On the front of a brace's knee unit, a facing piece frames the controls and holds two soft keys in place. It lies on a plastic cover that is bowed to a radius of 310 mm along its length. Distances run up the bow from its middle. The keys sit at +26 and −26 mm; each is 12 × 5.5 mm with round ends, stands 1.7 mm above its rim, and has a rim 1.8 mm wide all round that must be clamped from the front. Four lamp windows, each filled by a clear finger 2.4 mm long and 2 mm wide, are at +9, +4.5, 0 and −11 mm. A charging flap begins 49 mm below the middle. Fingers press here daily, and rain and sweat reach it. The maker needs 400 a year.

The keys need a clamp and the lamps a dark surround, on a curved front. A 1 mm strip of black polycarbonate does both: it is tough, and needs no mould at 400 a year.

It is cut flat and then bowed hot to the cover's radius, so that it doesn't spring against the glue that holds it.

The strip is 10 mm wide, because a key with its rim measures 5.5 + 3.6 = 9.1 mm and must be covered completely. The key openings have 0.4 to 0.5 mm of play in all, so the keys move freely and still stand 0.7 mm proud to be felt. The lamp openings are 2.9 mm long; between the closest two, 1.6 mm of strip remains and separates their light. The lower end stops at −45 mm, clear of the charging flap.

The part in CadQuery (millimetres):

```python
"""Control strip. The origin is on the knee's axis, X forward, Y up, Z toward the leg's outer side; the middle of the bow, on the strip's back, is at (60.1, 102, -4)."""

import cadquery as cq

STRIP_R, STRIP_APEX, STRIP_Y, STRIP_Z, STRIP_T = 310, 60.1, 102, -4, 1
STRIP_ENDS = (-45, 36)
STRIP_W = 10
KEY_OFFSET = 26
KEY_SIZE = (12, 5.5)
LAMPS = (9, 4.5, 0, -11)
LAMP_W = 2.4
GUIDE_T = 2


def front():
    """Looks at the cover's front, x up the strip."""
    return cq.Workplane("YZ", origin=(50, STRIP_Y, STRIP_Z))


def strip_outline():
    low, high = STRIP_ENDS
    return (
        front()
        .center((low + high) / 2, 0)
        .rect(high - low, STRIP_W)
        .extrude(20)
        .edges("|X and <Y")
        .fillet(1)
        .edges("|X and >Y")
        .fillet(STRIP_W / 2 - 0.1)
    )


# The bow that the strip lies on, as a ring of the strip's thickness
strip_bow = (
    cq.Workplane(cq.Plane(origin=(STRIP_APEX - STRIP_R, STRIP_Y, -20), xDir=(-1, 0, 0), normal=(0, 0, 1)))
    .circle(STRIP_R + STRIP_T)
    .circle(STRIP_R)
    .extrude(40)
)

key_holes = (
    front()
    .pushPoints([(KEY_OFFSET, 0), (-KEY_OFFSET, 0)])
    .slot2D(KEY_SIZE[0] + 0.5, KEY_SIZE[1] + 0.4)
    .extrude(20)
)

lamp_holes = (
    front()
    .pushPoints([(y, 0) for y in LAMPS])
    .rect(LAMP_W + 0.5, GUIDE_T + 0.4)
    .extrude(20)
)

result = strip_outline().intersect(strip_bow).cut(key_holes).cut(lamp_holes)
```
